An air cylinder's piston is made of two identical halves, so we need 10,000 a year. Datum: the plane where they meet. They sit on a 7.97 mm rod seat and are clamped with 2.8 kN between two 11.95 mm metal faces, 17 mm either side of the datum. Air adds up to 804 N.

The halves share an 8 x 1.5 O-ring that seals the rod, a ring magnet 28 x 18 x 4 and a guide ring of 29 mm bore, 7 mm wide, which runs in the 32 mm barrel.

Each half alone carries:
- a 24 x 32 x 3.6 lip seal, pushed on from the outer end;
- a soft buffer with a 17.6 mm lip, 1.4 mm thick, its back 12 mm from the datum;
- a plastic sleeve with an 11.0 mm lip, 2.3 mm long, starting at 14.5 mm. Plastic must not carry the clamp load.

Everything here is round and on one axis, so the half is turned from 6061 bar, which keeps the moving mass low.

At the datum the halves step out to 17.7 mm for the magnet and 28.9 mm for the guide ring. The pair traps both with 0.2 mm of end room. Two 1.5 mm chamfers at the bore form a vee that crushes the O-ring onto the rod. The body is 31 mm, 0.5 mm off the barrel, so the guide ring and the seals run on it and the metal doesn't.

The lip seal sits on 24 mm in a 4 mm groove. Its outer flange is only 28 mm, with a 30° cone from 25.1 mm that spreads the seal as it is pushed on. The buffer's lip snaps behind a 19.5 mm bead.

The 11.08 mm hub presses into the sleeve and stands 0.2 mm past its lip, so metal meets metal. Its 31.5 mm² end sees 3.6 kN, or 114 MPa.

CAD program (build123d, mm):

```python
"""Piston half."""

import math
from build123d import *

LEAD, EDGE = 0.3, 0.2  # lead-in of bores and seats, broken edge
SNAP_RAMP = 30
STUB_D = 8
PISTON_D = 31
VEE = 1.5  # the two chamfers crush the centre O-ring against the rod
MAGNET_BORE = 18
MAGNET_T = 4
MAGNET_SEAT, MAGNET_STEP = MAGNET_BORE - 0.3, MAGNET_T / 2 + 0.1
GUIDE_BORE = 29
GUIDE_W = 7
GUIDE_PLAY = 0.1
GUIDE_SEAT, GUIDE_STEP = GUIDE_BORE - GUIDE_PLAY, GUIDE_W / 2 + 0.1
SEAL_SEAT, SEAL_AT, SEAL_GROOVE = 24, 5, 4
FLANGE_D, FLANGE_AT, FLANGE_LEAD = 28, 12, 2.5  # a low flange, whose cone spreads the seal as it is pushed on heel first
BUFFER_SEAT, BUFFER_GROOVE, BARB_D, BARB_LEAD = 18, 1.6, 19.5, 0.6
SLEEVE_BORE, SLEEVE_TIGHT = 11, 0.08  # the cushion sleeve's reamed lip is pressed onto the hub
HUB_D, HUB_AT, HUB_L = SLEEVE_BORE + SLEEVE_TIGHT, 14.5, 2.5
HALF_L = HUB_AT + HUB_L


def half_section(*corners):
    """Half of a round piece's section, from its corners as (diameter, z)."""
    with BuildSketch(Plane.XZ) as section:
        Polygon(*[(d / 2, z) for d, z in corners], align=None)
    return section.sketch


def circle_at(piece, d, z):
    """The round edge of that diameter at that height."""
    return [e for e in piece.edges().filter_by(GeomType.CIRCLE) if abs(2 * e.radius - d) < 1e-3 and abs(e.arc_center.Z - z) < 1e-3]


def taper(length, degrees):
    """What a cone of that half angle gains in diameter."""
    return 2 * length * math.tan(math.radians(degrees))


seal_end, barb_at = SEAL_AT + SEAL_GROOVE, FLANGE_AT + BUFFER_GROOVE
with BuildPart() as half:
    revolve(half_section(
        (STUB_D, 0), (MAGNET_SEAT, 0), (MAGNET_SEAT, MAGNET_STEP), (GUIDE_SEAT, MAGNET_STEP), (GUIDE_SEAT, GUIDE_STEP),
        (PISTON_D, GUIDE_STEP), (PISTON_D, SEAL_AT), (SEAL_SEAT, SEAL_AT), (SEAL_SEAT, seal_end), (FLANGE_D, seal_end),
        (FLANGE_D, FLANGE_AT - FLANGE_LEAD), (FLANGE_D - taper(FLANGE_LEAD, SNAP_RAMP), FLANGE_AT), (BUFFER_SEAT, FLANGE_AT),
        (BUFFER_SEAT, barb_at), (BARB_D, barb_at), (BARB_D, HUB_AT), (HUB_D, HUB_AT), (HUB_D, HALF_L), (STUB_D, HALF_L)))
    chamfer(circle_at(half, STUB_D, 0), VEE)
    chamfer(circle_at(half, MAGNET_SEAT, 0) + circle_at(half, GUIDE_SEAT, MAGNET_STEP) + circle_at(half, STUB_D, HALF_L), LEAD)
    chamfer(circle_at(half, BARB_D, HUB_AT), BARB_LEAD)
    chamfer(circle_at(half, HUB_D, HALF_L) + circle_at(half, FLANGE_D, seal_end), EDGE)

result = half.part
```
